This slider holds down a spring-loaded plunger in a toy and lets it go when a target is struck. Take the plunger's back face and the top of its nose as datum: the nose is 3.6 mm wide, stands 1.1 mm out behind that face and pushes up with 1.7 N. Two push rails, 4.1 to 5.9 mm either side of the middle, end 0.2 mm behind the datum face and move back 1.5 mm; their tails run on below the nose's top. The slider runs between flanks 16.2 mm apart, in a slot about 1.8 mm high at the front and 1.5 mm at the back, with its floor about level with the nose's top. Flanks and slot begin at the housing's seam, 3.6 mm in front of the datum face. Stops stand 4.3 mm behind the datum. A return spring, 2.6 mm outside and 2.2 mm inside, seats 6.5 mm behind it, with its axis 0.75 mm above the nose's top, and gives 0.85 N at 4 mm length. Each flank has a window from 7.7 mm back. The slider must stay in place while the housing is open, and let the plunger back down past it. Yearly need: 200,000.

The return spring has only 0.85 N to draw the slider home under a 1.7 N load, so friction decides the material. Acetal, greased, at a coefficient of 0.15 on two faces costs 0.5 N.

A bar 1.5 mm thick crosses the middle, with its edge 0.2 mm behind the plunger. It covers 0.9 mm of the nose, so the 1.5 mm push clears it. Its back leaves 1.8 mm to the stops. A 45° ramp, 1 mm high, on the top edge lets the descending nose push the bar aside.

Runners outside the push rails guide it along the flanks. Two arms, 0.9 mm thick, run back and snap into the windows with 0.55 mm barbs. They bend 0.45 mm over 5.4 mm on the way in, a strain of 1.5 × 0.9 × 0.45 / 5.4² = 2%, which acetal stands. The arms are 0.3 mm lower than the bar, so they stay free where the slot narrows.

It is injection moulded, parted at the underside.

The part in CadQuery (millimetres):

```python
"""Latch, in the toy's frame: x = 0 is the middle, y runs back and z up.

The plunger's back face is at y = 1.1, and the top of its held nose at z = 44.5.
"""

import math
import cadquery as cq

PLAY = 0.2
SEAM = -2.5
CORE_BACK = 15.1
CORE_X = 10.3
NECK_STOP = 50.5
LENS_RAIL = (4.1, 5.9, 41.5, 45.6)  # x, z. Two rails push the latch
NECK_TRAVEL = 6.0
PLUNGER_CATCH = NECK_STOP - NECK_TRAVEL
PLUNGER_NOSE = (1.8, 2.2)
LATCH_Z = PLUNGER_CATCH
LATCH_T = 1.5
LATCH_EDGE = 1.3
LATCH_BACK = 3.6
LATCH_X, LATCH_ARM, LATCH_BARB, LATCH_BARB_Y = 8.0, 0.9, 0.55, 9.0  # two barbed arms keep it in the rear shell while that is open
LATCH_RELIEF = 0.3  # the arms are so much lower than its bar, and run free where the shell's drafted slots narrow


def both_sides(half):
    """A whole outline from its half with u >= 0."""
    return [*half, *((-u, *rest) for u, *rest in reversed(half) if u)]


def pad(outline, root, tip, corner, draft):
    """A drafted extrusion of an anticlockwise outline that narrows from the height root to the height tip.

    Its round corners are concentric. A point's third number is its own radius.
    """
    shrink = abs(tip - root) * math.tan(math.radians(draft))
    corners = [cq.Vector(*p[:2]) for p in outline]
    wanted = [p[2] if len(p) > 2 else corner for p in outline]
    ways = [(b - a).normalized() for a, b in zip(corners, [*corners[1:], corners[0]])]
    inward = [cq.Vector(0, 0, 1).cross(way) for way in ways]
    turns = [math.atan2(ways[k - 1].cross(ways[k]).z, ways[k - 1].dot(ways[k])) for k in range(len(ways))]
    rims = []
    for height, by in ((root, 0), (tip, shrink)):
        arcs = []
        for k, p in enumerate(corners):
            p = p + (inward[k - 1] + inward[k]) * (by / (1 + inward[k - 1].dot(inward[k])))
            radius = wanted[k] + (shrink - by if turns[k] > 0 else by)
            reach = radius * abs(math.tan(turns[k] / 2))
            start, end = p - ways[k - 1] * reach, p + ways[k] * reach
            arcs.append(((start.x, start.y), (end.x, end.y)))
        rim = cq.Workplane("XY", origin=(0, 0, height)).moveTo(*arcs[-1][1])
        for start, end in arcs:
            rim = rim.lineTo(*start).tangentArcPoint(end, relative=False)
        rims.append(rim.close().val())
    return cq.Workplane(obj=cq.Solid.makeLoft(rims, True))


top, beside, inner = LATCH_Z + LATCH_T, LENS_RAIL[1] + PLAY, LATCH_X - LATCH_ARM
barb = [(LATCH_X, LATCH_BARB_Y, 0.05), (LATCH_X + LATCH_BARB, LATCH_BARB_Y, 0.05), (LATCH_X + LATCH_BARB, LATCH_BARB_Y + 0.3, 0.1), (LATCH_X - 0.1, LATCH_BARB_Y + 1.6), (inner, LATCH_BARB_Y + 1.6)]
plan = [(beside, LATCH_EDGE), (beside, SEAM + PLAY), (LATCH_X, SEAM + PLAY), *barb, (inner, LATCH_BACK)]
relief = [(LATCH_BACK, top), (LATCH_BACK + 1, top - LATCH_RELIEF), (CORE_BACK, top - LATCH_RELIEF), (CORE_BACK, top)]
tongue = [(-0.7, LATCH_BACK - 0.5), (0.7, LATCH_BACK - 0.5), (0.7, LATCH_BACK + 1), (-0.7, LATCH_BACK + 1)]
half = PLUNGER_NOSE[0] + 0.4
ramp = [(LATCH_EDGE, top - 1), (LATCH_EDGE + 1, top), (LATCH_EDGE - 0.5, top), (LATCH_EDGE - 0.5, top - 1)]  # the ramp that the plunger pushes aside

result = (
    pad(both_sides(plan), LATCH_Z, top, 0.2, draft=0.6)
    .cut(cq.Workplane("YZ").polyline(relief).close().extrude(CORE_X, both=True))
    .union(pad(tongue, LATCH_Z, top, 0.3, draft=1))
    .cut(cq.Workplane("YZ").polyline(ramp).close().extrude(half, both=True))
)
```
